This housing hides a gimbal's roll motor and controller and turns with the pan stage. Take y rearward from the pan axis and z from the underside of the 68 mm wide plate that roofs it. Tapping screws of 2.9 mm come down at (±29, 127). A bulkhead 63.4 mm wide has M3 threads in its sides at y = 63.5, z = -11 and -52. The 60 mm motor sticks out in front, its axis at z = -32.

The 50 x 50 x 12 mm controller screws to the right wall at y = 77 and 113, z = -33. It must go in from the left, under a 2 mm hatch, 70 x 62 mm, that shares the bulkhead's screws and has a tapping screw at y = 125, z = -33. Three cables leave on the right at y = 124, z = -16, -33 and -54. Stay within 150 mm of the pan axis. It flies outdoors; 40 a year.

Nothing heavy hangs on this box, but it has openings on three sides and screw bosses inside. Powder-printed PA12 gives all that without tooling, and its low weight suits a part that is swung about.

It is 68 mm wide, 66 mm deep and runs from y = 28 to 132, so its rear corners stay 136 mm from the pan axis. The 2 mm walls leave 64 mm inside, 0.3 mm a side over the bulkhead, whose screws brace them.

The top is open, since the plate closes it. In front, a 62 mm wide opening with a round bottom clears the motor by 1 mm. The left wall has a 52 x 54 mm window, just large enough for the controller. Three 8 mm bosses with 2.3 mm pilots take the tapping screws, and three 6.5 mm holes the cables.

The model, in CadQuery:

```python
"""Gimbal box. Hides the roll motor and the controller. Its rim lies on z = 0, under the pan plate."""

import cadquery as cq

PLATE = 3.04
M3_CLEAR = 3.4
ROLL_MOTOR_D, ROLL_MOTOR_H = 60, 44
TAPPING_PILOT, BOSS_D, BOSS_H = 2.3, 8, 11
ROLL_DROP = 32
BOX_W, BOX_FROM, BOX_TO, BOX_H, BOX_WALL = 68, 28, 132, 66, 2
BOX_BOSSES = [(x, BOX_TO - 5) for x in (-29, 29)]
BOX_SCREW_Z = (-20, 21)
BOX_PLUG_Y = 124
BOX_WAYS = (-16, -33, -54)
GIMBAL_BOARD_Y = 95
GIMBAL_BOARD_THREADS = [(-18, 0), (18, 0)]
HATCH_Z = -BOX_H / 2
HATCH_WAY = (52, 54, 2)
HATCH_BOSS_Y = 125
YOKE_GAP = 25
YOKE_BACK = YOKE_GAP / 2 + PLATE
BULKHEAD_Y = YOKE_BACK + ROLL_MOTOR_H
BULKHEAD_T = 8


def drilled(plane, x, points, d, depth):
    """Drills that start on the plane at x and run along its normal, or against it if the depth is negative."""
    return cq.Workplane(plane, origin=(x, 0, 0)).pushPoints(points).circle(d / 2).extrude(depth)


BOX_HOLES = [(BULKHEAD_Y + BULKHEAD_T / 2, z - ROLL_DROP) for z in BOX_SCREW_Z]
HATCH_BOSS = [(HATCH_BOSS_Y, HATCH_Z)]
GIMBAL_BOARD_HOLES = [(GIMBAL_BOARD_Y + y, -BOX_H / 2) for y, _ in GIMBAL_BOARD_THREADS]

middle, length = (BOX_FROM + BOX_TO) / 2, BOX_TO - BOX_FROM
box = (
    cq.Workplane("XY", origin=(0, middle, 0))
    .rect(BOX_W, length)
    .extrude(-BOX_H)
    .edges("|Z")
    .fillet(3)
    .faces(">Z")
    .shell(-BOX_WALL)
)
bosses = cq.Workplane("XY").pushPoints(BOX_BOSSES).circle(BOSS_D / 2).extrude(-BOSS_H)
motor_way = (
    cq.Workplane("XZ", origin=(0, BOX_FROM, 0))
    .slot2D(2 * ROLL_DROP + ROLL_MOTOR_D + 2, ROLL_MOTOR_D + 2, 90)
    .extrude(-BOX_WALL - 1)
)
hatch_way = (
    cq.Workplane("YZ", origin=(BOX_W / 2, GIMBAL_BOARD_Y, HATCH_Z))
    .rect(HATCH_WAY[0], HATCH_WAY[1])
    .extrude(-BOX_WALL)
    .edges("|X")
    .fillet(HATCH_WAY[2])
)
hatch_boss = (
    cq.Workplane("YZ", origin=(BOX_W / 2 - BOX_WALL, HATCH_BOSS_Y + 1, HATCH_Z))
    .slot2D(BOSS_D + 2, BOSS_D)
    .extrude(BOX_WALL - BOSS_H)
)

result = (
    box.union(bosses)
    .cut(motor_way)
    .cut(hatch_way)
    .union(hatch_boss)
    .cut(drilled("XY", 0, BOX_BOSSES, TAPPING_PILOT, -BOSS_H))
    .cut(drilled("YZ", BOX_W / 2, HATCH_BOSS, TAPPING_PILOT, -BOSS_H))
    .cut(drilled("YZ", BOX_W / 2, BOX_HOLES, M3_CLEAR, -BOX_WALL))
    .cut(drilled("YZ", -BOX_W / 2, BOX_HOLES + GIMBAL_BOARD_HOLES, M3_CLEAR, BOX_WALL))
    .cut(drilled("YZ", -BOX_W / 2, [(BOX_PLUG_Y, z) for z in BOX_WAYS], 6.5, BOX_WALL))
)
```
